- Job: couple the output of a robot's forearm-roll reducer to the wrist, and hold the front bearing of a shaft that runs through the middle.
- Datum z = 0: the reducer's output face, Ø176, which may enter 4 mm; twelve M10 on Ø144.
- Wrist flange at z = 28: Ø206, spigot Ø100 × 4, twenty M8 on Ø186.
- Bearing 30 × 42 × 7, its front face at z = 19. A tube of Ø62 from the wrist presses toward the reducer at z = 19, with less than 1 kN.
- The shaft is Ø30. Grease on the reducer's side must not pass along it, nor out of either joint.
- Torque 1,470 N m, peak 3,675; bending about 2,000 N m.
- The angle of the roll axis must be readable at its zero, against a line scribed on the reducer's fixed case, Ø206, which ends at z = -6.
- 1,000 a year.

Everything here is round and concentric, so it is turned, then drilled on the mill. The piece hangs far out on the forearm and must be light, yet screw heads bear on it and twenty threads end in it. That points to 7075-T6 rather than a casting alloy.

The two screw circles lie one inside the other. The M10 heads sink 12 mm into the wrist face, which leaves 16 mm under them. The M8 threads are 18 deep in the 28 mm body. By friction of 0.12, the M10 at 40 kN hold 12 × 40 × 0.12 × 0.072 = 4.1 kN m and the M8 at 22 kN hold 4.9, both above the peak of 3.7.

The bore steps down from both sides to a 4.5 mm web, with the bearing in front of it and a lip seal behind. Each face has an O-ring groove. A small hole in the rim marks zero.

CAD program (CadQuery, mm):

```python
"""Wrist adapter."""

import cadquery as cq

FOREARM_REACH = 1280
LEAD_IN = 0.5
BEARING_PLAY = 0.02
GROOVE_WIDTH = 4
GROOVE_DEPTH = 2.3
PITCH = {8: 1.25}
TAP_DRILL = {8: 6.8}
CLEARANCE = {10: 11}
SPOT_FACE = {10: 18}
J4_SEAT = 862
WRIST_FLANGE_R = 103
WRIST_BACK = -318
WRIST_BOLT_R = 93
ZERO_MARKS = {"J4": 90}  # where the two marks of an axis meet at its zero
REDUCERS = {"J4": {"carrier": 176, "face": 72, "bolt_r": 72, "bolt_count": 12, "first_bolt": 15}}
SEAL_R = {"wrist": 56.5}
BEARINGS = {"6806": (30, 42, 7)}
BEARING_BORE = {kind: sizes[1] + BEARING_PLAY for kind, sizes in BEARINGS.items()}  # the outer ring of the 6806 stays free to slide
LIP_SEALS = {"J5 shaft": (30, 42, 7)}  # DIN 3760


def mouth(d, z, way, edge=LEAD_IN):
    """The chamfered mouth of a bore at z, from the face inward; way is +1 if the bore runs toward +z."""
    return [(d / 2 + edge, z), (d / 2, z + way * edge)]


def nose(d, z, way, edge=LEAD_IN):
    """The chamfered end of a seat at z, from the face onward."""
    return [(d / 2 - edge, z), (d / 2, z + way * edge)]


TUBE_SEAT = 9
J4_FACE = J4_SEAT + REDUCERS["J4"]["face"] - FOREARM_REACH
ADAPTER_RING = WRIST_BACK - J4_FACE
ADAPTER_BEARING, (_, J5_SEAL_D, J5_SEAL_WIDE) = 12, LIP_SEALS["J5 shaft"]  # the J5 shaft's front bearing floats 0.5 off its shoulder
WRIST_ADAPTER_PROFILE = [
    *nose(2 * WRIST_FLANGE_R, -4, 1),
    *nose(2 * WRIST_FLANGE_R, ADAPTER_RING, -1)[::-1],
    *mouth(100, ADAPTER_RING, -1),
    (50, ADAPTER_RING - 5),
    *mouth(62, ADAPTER_RING - 5, -1),
    (31, ADAPTER_RING - TUBE_SEAT),
    *mouth(BEARING_BORE["6806"], ADAPTER_RING - TUBE_SEAT, -1),
    (BEARING_BORE["6806"] / 2, ADAPTER_BEARING - 0.5),
    (18.5, ADAPTER_BEARING - 0.5),
    (18.5, J5_SEAL_WIDE),
    (J5_SEAL_D / 2, J5_SEAL_WIDE),
    *mouth(J5_SEAL_D, 0, 1)[::-1],
    (REDUCERS["J4"]["carrier"] / 2, 0),
    *mouth(REDUCERS["J4"]["carrier"], -4, 1)[::-1],
]

part = cq.Workplane("XZ").polyline(WRIST_ADAPTER_PROFILE).close().revolve(360, (0, 0, 0), (0, 1, 0))

# wrist O-ring and carrier O-ring
for level, depth in ((ADAPTER_RING, -GROOVE_DEPTH), (0, GROOVE_DEPTH)):
    groove = (
        cq.Workplane("XY", origin=(0, 0, level))
        .circle(SEAL_R["wrist"] + GROOVE_WIDTH / 2)
        .circle(SEAL_R["wrist"] - GROOVE_WIDTH / 2)
        .extrude(depth)
    )
    part = part.cut(groove)

ring_face = cq.Workplane("XY", origin=(0, 0, ADAPTER_RING))

# carrier bolts
part = (
    part.copyWorkplane(ring_face)
    .polarArray(REDUCERS["J4"]["bolt_r"], REDUCERS["J4"]["first_bolt"], 360, REDUCERS["J4"]["bolt_count"])
    .cboreHole(CLEARANCE[10], SPOT_FACE[10], 12)
)

# wrist bolts
drill, drilled = TAP_DRILL[8], 18 + 3 * PITCH[8]
tapped = (
    cq.Workplane("XZ")
    .polyline([(0, 1), (4, 1), (4, -18), (drill / 2, -18), (drill / 2, -drilled), (0, -drilled - 0.3 * drill)])
    .close()
    .revolve(360, (0, 0, 0), (0, 1, 0))
    .val()
)
part = (
    part.copyWorkplane(ring_face)
    .polarArray(WRIST_BOLT_R, 9, 360, 20)
    .cutEach(lambda loc: tapped.moved(loc), True)
)

# zero mark: a witness hole in the rim
zero_mark = (
    cq.Workplane("XY", origin=(0, 0, 1))
    .polyline([
        (WRIST_FLANGE_R + 1, 0),
        (WRIST_FLANGE_R + 1, 1.5),
        (WRIST_FLANGE_R - 3, 1.5),
        (WRIST_FLANGE_R - 3 - 0.3 * 3, 0),
    ])
    .close()
    .revolve(360, (0, 0, 0), (1, 0, 0))
    .rotate((0, 0, 0), (0, 0, 1), ZERO_MARKS["J4"])
)

result = part.cut(zero_mark)
```
